The winding crank of a portable gramophone enters through the case's side wall. This part guides and supports it there. The datum is the crank's axis at the wall's outer face.

1. The crank is an 8 mm round rod, pushed in by hand and screwed onto a shaft inside. The user can't see that shaft.
2. The wall is 10 mm of pine with a 13 mm hole.
3. Pilots for two 2.5 mm round-head wood screws lie 14 mm above and below the axis.
4. The shaft may sit up to 0.4 mm off the hole's centre, and the part must be able to follow it.
5. The hand pushes 30 N sideways, 124 mm outside the wall. The next bearing is 75 mm inside it.
6. Slow turning, 52 turns a winding; visible; dry outdoor use.
7. 10,000 a year.

Levering about the inner bearing, the hand puts about 30 x 199 / 72 = 83 N on this part. It therefore needs a real sleeve as well as a cover.

Zinc die casting gives flange, sleeve and mouth in one shot; the bore and screw holes are drilled afterwards and the piece is nickel-plated. The sleeve reaches 8 mm into the wall. With the 2 mm flange it makes a 10 mm bearing of 8.5 mm bore, loaded to about 83 / (8 x 10) = 1 MPa.

The mouth narrows from 11.6 mm to the bore over 2 mm and leads the rod in. Outside, the sleeve tapers from 12 to 11.4 mm for draft. With 0.5 mm round the sleeve and 3.4 mm holes for the 2.5 mm screws, the plate can be centred on the crank before it is tightened. The 37 mm flange hides the hole.

The model, in CadQuery:

```python
"""Entry plate. Its bell mouth leads the crank onto the winding shaft, and its sleeve bears it; it is centred on the crank before its screws are tightened."""

import cadquery as cq

ENTRY_HOLES = [(0, -14), (0, 14)]
ENTRY_T = 2


def entry_casting():
    """Turned about z from an outline of (r, z)."""
    outline = [(4, -8), (5.7, -8), (6, 0), (18.5, 0), (18.4, ENTRY_T), (7.5, ENTRY_T), (7, 4), (5.8, 4), (4.15, ENTRY_T), (3.8, 0)]
    return (
        cq.Workplane("XZ")
        .polyline(outline)
        .close()
        .revolve(360, (0, 0), (0, 1))
        .edges("%CIRCLE")
        .filter(lambda e: abs(e.radius() - 6) < 0.01)
        .fillet(0.4)
        .edges("%CIRCLE")
        .filter(lambda e: min(abs(e.radius() - 18.4), abs(e.radius() - 7.5)) < 0.01)
        .fillet(0.8)
    )


result = (
    entry_casting()
    .copyWorkplane(cq.Workplane("XY", origin=(0, 0, 4)))
    .hole(2 * 4.25)
    .copyWorkplane(cq.Workplane("XY", origin=(0, 0, ENTRY_T)))
    .pushPoints(ENTRY_HOLES)
    .hole(3.4, ENTRY_T)
)
```
